Please design the pin that joins a crank to its two links in a breaker's drive. The crank is 20 mm wide. A link 5 mm thick lies on each side of it, 0.25 mm away, so the links' outer faces are 30.5 mm apart. All three have reamed holes of 10 mm and are steel without bushes. At each operation the links swing about 60° on the crank within some 30 ms, and then stand under 2.1 kN for weeks. The pin has to last 10,000 operations with a little grease, must not creep out sideways, and goes in from one side. It should come out again with hand tools. We use 3,600 of them a year.

Steel turns on steel here, so the surface must be hard and smooth. I take 16MnCr5, case-hardened and ground to 9.95, which runs with 0.05 in the reamed holes. Strength is no issue: each side takes 1,050 N on 78 mm², 13 N/mm² in shear.

One end has a head, 14 across and 3 high, which stops the pin in its hole. Cold heading forms it from wire with hardly any waste, where turning would cut half the bar away. At the other end a groove 8 in diameter takes a standard snap-on clip that a screwdriver removes. Head and clip stand 30.75 apart, 0.25 more than the links need, so nothing binds. Past the groove 2.5 mm of pin remains to back the clip, and its end is chamfered by 0.5 to find the holes.

CAD program (FreeCAD, mm):

```python
"""Crank pin."""

import FreeCAD as App
import Part
from FreeCAD import Vector

RUN = 0.05  # off every shaft that turns in a reamed hole
END_PLAY = 0.25
PIN_D = 10
LINK_T = 5
PIN_HEAD = (14, 3)
CRANK_W = 20
LINK_X = CRANK_W / 2 + END_PLAY + LINK_T / 2
X = Vector(1, 0, 0)


def clip_groove(x, size):
    """For a DIN 6799 clip whose inner face is at x."""
    width = CLIPS[size][1] + 0.05
    outside = Part.makeCylinder(15, width, Vector(x, 0, 0), X)
    return outside.cut(Part.makeCylinder(size / 2, width, Vector(x, 0, 0), X))


def rim(shape, x):
    """The circular edge at x."""
    return [e for e in shape.Edges if abs(e.CenterOfMass.x - x) < 1e-4]


CLIPS = {3.2: (7, 0.6), 8: (16, 1), 9: (18.5, 1.1), 12: (23, 1.3)}  # by groove: outside, thickness
CRANK_GRIP = 2 * LINK_X + LINK_T + END_PLAY
grip = CRANK_GRIP

r = (PIN_D - RUN) / 2

head = Part.makeCylinder(PIN_HEAD[0] / 2, PIN_HEAD[1], Vector(-grip / 2 - PIN_HEAD[1], 0, 0), X)
head = head.makeFillet(0.5, rim(head, -grip / 2 - PIN_HEAD[1]))
head = head.makeFillet(0.3, rim(head, -grip / 2))

shank = Part.makeCylinder(r, grip + 3.5, Vector(-grip / 2, 0, 0), X)
shank = shank.makeChamfer(0.5, rim(shank, grip / 2 + 3.5))

part = head.fuse(shank).removeSplitter()
part = part.cut(clip_groove(grip / 2, 8))

result = part
Part.show(result)
```
